An air piston for a 16 mm bore is built from two halves on the end of its rod. This is the front half, 800 a year. Positions run from its front face.

- Rod: shoulder 5.6 mm across at 0, then a 3.97 mm pilot 4.2 long. Sealed by a 4 x 1 O-ring, clamped with 0.9 kN.
- Rear half: a hub 7.9 mm across bears at 4 mm. Its wide land begins at 9.6 mm.
- Ring magnet, 12 x 8 x 3 mm, on that hub, between 6.5 and 9.6 mm.
- U-cup 16 x 10 x 2.6 mm, stretched into place.
- Guide ring 4.5 mm wide, 15.94 outside and 13.9 inside, pushed on from the rear. It carries 70 N sideways.
- Stops: a rubber ring meets the front face with 0.85 kN; the opposite stop adds up to 0.65 kN on the shoulder.

Up to 10 bar, 100 °C.

All features share one axis, and seal, guide and rod depend on it. The half is therefore turned from 6061 bar, with groove, skirt, magnet pocket, gland and bore cut in one chucking.

The lands are 15.4 mm across, 0.3 mm clear of the bore, so that the guide ring touches first. Between them lies a groove 10 mm at the root and 2.8 wide for the cup. Behind them a skirt of 13.9 mm backs the guide ring over its full 4.5 mm and covers the magnet with a wall of 0.85 mm. It ends 0.1 mm short of the rear half, so the clamping force goes through the hub.

The O-ring's gland, 5.5 mm across, squeezes its cord by 23% on the pilot. After the chamfer of the 4 mm bore, 8 mm² bears on the rod's shoulder. At 0.9 + 0.65 kN that is 194 MPa, under the alloy's yield of about 275 MPa.

The part in build123d (millimetres):

```python
"""Piston front. Its skirt carries the guide ring; inside lie the magnet, the rear half's hub and the centre seal."""

from build123d import *

EDGE, LEAD_IN = 0.2, 0.3  # broken edges; chamfers of seats and spigots
STUD = 4
PISTON_D, FACE_L, LAND_L = 15.4, 1.2, 1
CUP_ID = 10
CUP_GROOVE_L = 2.8
SKIRT_D, SKIRT_ID = 13.9, 12.2  # covers the magnet and backs the guide ring over its whole width
HUB_SEAT_D = 8
HUB_IN = 2.5
CENTRE_GLAND_D, CENTRE_GLAND_L, CENTRE_LEAD = 5.5, 1.6, 0.4
MAGNET_ROOM = 3.1
GUIDE_L = 4.5
GUIDE_ROOM = 4.6
HALF_L = FACE_L + CUP_GROOVE_L + LAND_L
MAGNET_AT = HALF_L + GUIDE_ROOM - MAGNET_ROOM
UP = (Align.CENTER, Align.CENTER, Align.MIN)
DOWN = (Align.CENTER, Align.CENTER, Align.MAX)


def piston_half():
    """What both halves share, from the face that meets the buffer: land, cup groove, land."""
    with BuildPart(mode=Mode.PRIVATE) as half:
        Cylinder(PISTON_D / 2, HALF_L, align=UP)
        chamfer(half.edges().group_by(Axis.Z)[0], LEAD_IN)
        with BuildSketch(Plane.XY.offset(FACE_L)):
            Circle(PISTON_D)
            Circle(CUP_ID / 2, mode=Mode.SUBTRACT)
        extrude(amount=CUP_GROOVE_L, mode=Mode.SUBTRACT)
    return half.part


end = HALF_L + GUIDE_L
with BuildPart() as piston:
    add(piston_half())
    with Locations((0, 0, HALF_L)):
        Cylinder(SKIRT_D / 2, GUIDE_L, align=UP)
    chamfer(piston.edges().group_by(Axis.Z)[-1], EDGE)
    Cylinder(STUD / 2, end, align=UP, mode=Mode.SUBTRACT)
    Cone(STUD / 2 + LEAD_IN, STUD / 2, LEAD_IN, align=UP, mode=Mode.SUBTRACT)
    with Locations((0, 0, end)):
        Cylinder(SKIRT_ID / 2, end - MAGNET_AT, align=DOWN, mode=Mode.SUBTRACT)
        Cone(SKIRT_ID / 2, SKIRT_ID / 2 + LEAD_IN, LEAD_IN, align=DOWN, mode=Mode.SUBTRACT)
    with Locations((0, 0, MAGNET_AT)):
        Cylinder(HUB_SEAT_D / 2, HUB_IN, align=DOWN, mode=Mode.SUBTRACT)
        Cone(HUB_SEAT_D / 2, HUB_SEAT_D / 2 + LEAD_IN, LEAD_IN, align=DOWN, mode=Mode.SUBTRACT)
    with Locations((0, 0, MAGNET_AT - HUB_IN)):
        Cylinder(CENTRE_GLAND_D / 2, CENTRE_GLAND_L, align=DOWN, mode=Mode.SUBTRACT)
        Cone(CENTRE_GLAND_D / 2, CENTRE_GLAND_D / 2 + CENTRE_LEAD, CENTRE_LEAD, align=DOWN, mode=Mode.SUBTRACT)

result = piston.part
```
